- Holds a bevel gear in mesh on a robot's wrist axle. The gear turns; the axle and this part don't turn against each other.
- The axle is 9.96 mm in diameter, with a flat 0.6 mm deep from 39.5 to 44.5 mm, measured from the wrist's middle.
- Inner neighbour: a plastic thrust washer, 41 mm across, whose outer face is at 39 mm.
- Outer neighbour: the forearm's plate at 45.5 mm, which moves past it.
- The gear pushes outward with up to 58 N.
- The fitter must be able to set the gear's end play to 0.05 mm and lock it there.
- 100 a year.

End play of 0.05 mm can't come from stacked tolerances, so the part has to slide and then lock. A plain ring with a 10 mm bore moves freely on the axle until the mesh is right, and an M3 set screw then grips the flat.

Tightened to about 0.6 N m, the screw presses with some 1,000 N. At a friction of 0.15 on its tip and on the opposite side of the bore, that holds 300 N against the gear's 58.

The ring is 6 mm thick and leaves 0.5 mm to the forearm's plate. Its diameter is 26 mm. That gives the washer a broad back, and a wall of 8 mm in which an M3 x 8 screw has a long thread and disappears below the surface.

It is turned from aluminium bar, drilled and tapped from the side, and anodised.

The model, in FreeCAD:

```python
"""Wrist collar. z = 0 is its face on the thrust washer, 39 mm from the wrist's middle, and z runs outward."""

import FreeCAD as App
import Part
from FreeCAD import Vector

STUB_D = 10
WRIST_CAM_R = 13
WRIST_COLLAR_T = 6


def stepped(d, height, bore, edge):
    """A round of diameter d with a bore, with a chamfer at each end."""
    ring = Part.makeCylinder(d / 2, height).cut(Part.makeCylinder(bore / 2, height))
    rims = [e for e in ring.Edges if isinstance(e.Curve, Part.Circle)]
    return ring.makeChamfer(edge, rims)


def side_hole(shape, d, z, reach):
    """A radial hole along +X."""
    return shape.cut(Part.makeCylinder(d / 2, reach, Vector(0, 0, z), Vector(1, 0, 0)))


def wrist_collar():
    """It is slid up until its gear has 0.05 of end play in full mesh, and locked on the axle's flat."""
    collar = stepped(2 * WRIST_CAM_R, WRIST_COLLAR_T, STUB_D, 0.3)
    return side_hole(collar, 3, WRIST_COLLAR_T / 2, WRIST_CAM_R + 1)


result = wrist_collar()
Part.show(result)
```
